In our flow controller a coil lifts a spring-closed valve plunger. This part keeps the gas inside and the coil outside. Heights run from the underside of the steel plate that clamps it, positive towards the coil. The plate's hole is 8.2 mm, and magnetic flux crosses from its edge to the plunger. The block's bore is 13.5 mm down to -2.2 mm, where a 12 x 1 mm O-ring seals, then 12.0 mm. A flat spring, 11.98 mm across, has its top at -2.9 mm; its rim must be clamped, while everything within 10 mm diameter rises 0.27 mm. The 6.8 mm plunger must never touch. A magnetic core closes the top, gas-tight for good: its 8.0 mm shoulder sits at +10 mm, with a 7.16 mm spigot below. Proof pressure is 0.5 MPa, in clean dry gas at 5 to 45 °C. Plan for 5,000 a year.

Flux has to pass sideways through this wall into the plunger. A magnetic tube would lead it along the wall, past the working gap, so I use 316L, which also resists the gas and can be laser-welded to the core. It is turned from bar.

The 7.2 mm bore leaves 0.2 mm round the plunger and guides the core's spigot. The outside is 8.0 mm, level with the core's shoulder. That makes the wall 0.4 mm, thin because it adds directly to the magnetic gap. Proof pressure stresses it by 4.5 MPa (0.5 x 3.6 / 0.4).

A flange of 13.4 x 0.8 mm covers the O-ring and passes the gas's 72 N to the plate (0.5 MPa on 13.5 mm diameter). Below it the body is 11.96 mm, which squeezes the 1 mm cord to 0.77 mm.

The lower end clamps the spring's rim. A recess there, 10.5 mm wide and 0.5 mm deep, lets the arms rise freely.

The part in FreeCAD (millimetres):

```python
"""Guide tube."""

import FreeCAD as App
import Part
from FreeCAD import Vector

GLAND_D = 13.5
CAGE_BORE = 12
CHAMBER_D = 10.5
GUIDE_BORE, GUIDE_D, GUIDE_FLANGE, GUIDE_LIP, GUIDE_FROM, GUIDE_TO = 7.2, 8, GLAND_D - 0.1, 0.8, -2.9, 10
LEAF_ROOM = 0.5
CAGE_D = CAGE_BORE - 0.04


def cylinder(d, bottom, top):
    """Makes a cylinder of diameter d about the z axis, from bottom to top."""
    return Part.makeCylinder(d / 2, top - bottom, Vector(0, 0, bottom))


cage = cylinder(CAGE_D, GUIDE_FROM, -GUIDE_LIP)
flange = cylinder(GUIDE_FLANGE, -GUIDE_LIP, 0)
guide = cylinder(GUIDE_D, 0, GUIDE_TO)
body = cage.multiFuse([flange, guide]).removeSplitter()

body = body.cut(cylinder(GUIDE_BORE, GUIDE_FROM - 1, GUIDE_TO + 1))
body = body.cut(cylinder(CHAMBER_D, GUIDE_FROM - 1, GUIDE_FROM + LEAF_ROOM))

result = body.removeSplitter()
Part.show(result)
```
